Hold an emergency stop valve beside the wearer's left hand, where it can be struck without looking. The valve mounts in a standard 22.5 mm panel hole. Its body, 26 mm wide, hangs underneath, and a nut of 27 mm across flats clamps it from above. The hole's centre lies 42 mm outward from the middle of the forearm, level with the forearm's flat top. The forearm is a 25 mm square steel tube.

Allow for a hand that comes down on the button with 200 N. Sleeves and gloves pass close by, so nothing should catch them. One per suit makes 20 a year.

The blow is the load case: 200 N acts 29.5 mm out from the tube's side, which is 5.9 N·m. A flat plate 36 mm wide and 3 mm thick has a section modulus of 54 mm³ there and bears 109 MPa. S355 leaves a factor of three and can be welded to the forearm.

The width also suits the nut. Its corners span 31 mm, so they sit wholly on the plate, and 6.75 mm of steel remains round the hole.

The outer end is a half circle about the hole, with no corner to catch a sleeve. The inner end runs 8 mm past the forearm's middle. That gives 20.5 mm of overlap to weld, and stops 4.5 mm short of the tube's far side. The plate is laser cut in one pass, hole included, and stays flat.

CAD program (CadQuery, mm):

```python
"""Stop bracket. About the stop button, x outward."""

import cadquery as cq

PLATE = 3
STOP_OUT = 42
STOP_HOLE = 22.5
STOP_BRACKET_WIDTH, STOP_BRACKET_LAP = 36, 8  # lap: past the forearm's middle

result = (
    cq.Workplane("XY")
    .moveTo(0, -STOP_BRACKET_WIDTH / 2)
    .threePointArc((STOP_BRACKET_WIDTH / 2, 0), (0, STOP_BRACKET_WIDTH / 2))
    .hLine(-(STOP_OUT + STOP_BRACKET_LAP))
    .vLine(-STOP_BRACKET_WIDTH)
    .close()
    .moveTo(0, 0)
    .circle(STOP_HOLE / 2)
    .extrude(PLATE)
)
```
